We need a bracket that carries a work lamp on the side of a tracked firefighting robot. Take the vertical hull wall and the lamp's flat underside as datums. The wall has two M5 threads, one above the other, 19 and 31 mm below the underside. The lamp has two M5 threads in its underside, 20 mm apart along the wall and 34 mm out from it, centred over the wall's threads. Its screws come from below.

The lamp weighs 0.5 kg. For kerbs and rubble, allow 100 N downward at its threads. The bracket lives outdoors, gets hosed down and stands near fires. Quantity: 120 a year.

Two faces at right angles, each with two screws, make a folded angle the obvious form: laser-cut with all its holes, then bent once. I choose 3 mm S355 because steel stands repeated shocks at a bend better than aluminium does.

The angle is 40 mm wide. At 100 N and 31 mm from the leg's face, the bend sees 3.1 N m. Its section modulus is 40 × 3² / 6 = 60 mm³, which gives about 52 MPa and leaves ample margin.

The foot reaches 46 mm out, 12 mm past the lamp's screws, and the leg hangs 40 mm down, 9 mm past the lower wall screw. The inside radius is 4 mm. All four holes are 5.5 mm, which takes up the error of the fold. The steel is plated and then coated, since water gets behind the leg.

The part in FreeCAD (millimetres):

```python
"""Lamp bracket, drawn upside down: z = 0 is the lamp's underside, y = 0 the hull's wall, and z points down on the robot."""

import math

import FreeCAD as App
import Part
from FreeCAD import Vector

UP = Vector(0, 0, 1)
FORE = Vector(1, 0, 0)
LEFT = Vector(0, 1, 0)
CLEAR = {3: 3.4, 4: 4.5, 5: 5.5, 6: 6.6, 8: 9, 12: 12.5, 16: 18}
LAMP_OUT = 34
LAMP_BRACKET_SCREWS, LAMP_SCREWS = [(0, 19), (0, 31)], [(-10, 0), (10, 0)]
SHEET_T, BEND_R = 3, 4


def drilled(shape, places, diameter, depth, up=UP):
    """The shape with holes that go down from places, against up."""
    return shape.cut([Part.makeCylinder(diameter / 2, depth, place, -up) for place in places])


def bent_angle(width, foot, leg):
    """Sheet along x: its foot lies on z = 0 toward -y, and its leg stands against y = 0."""
    def point(y, z):
        return Vector(-width / 2, y, z)

    outer = BEND_R + SHEET_T

    def bend(radius):
        """Middle of a bend's arc."""
        reach = radius * math.sqrt(0.5)
        return point(-outer + reach, outer - reach)

    section = Part.Wire([
        Part.makeLine(point(-foot, 0), point(-outer, 0)),
        Part.Arc(point(-outer, 0), bend(outer), point(0, outer)).toShape(),
        Part.makeLine(point(0, outer), point(0, leg)),
        Part.makeLine(point(0, leg), point(-SHEET_T, leg)),
        Part.makeLine(point(-SHEET_T, leg), point(-SHEET_T, outer)),
        Part.Arc(point(-SHEET_T, outer), bend(BEND_R), point(-outer, SHEET_T)).toShape(),
        Part.makeLine(point(-outer, SHEET_T), point(-foot, SHEET_T)),
        Part.makeLine(point(-foot, SHEET_T), point(-foot, 0)),
    ])
    return Part.Face(section).extrude(FORE * width)


bracket = bent_angle(40, 46, 40)
bracket = drilled(bracket, [Vector(x, 0, z) for x, z in LAMP_BRACKET_SCREWS], CLEAR[5], SHEET_T, LEFT)
bracket = drilled(bracket, [Vector(x, y - LAMP_OUT, SHEET_T) for x, y in LAMP_SCREWS], CLEAR[5], SHEET_T)

result = bracket
Part.show(result)
```
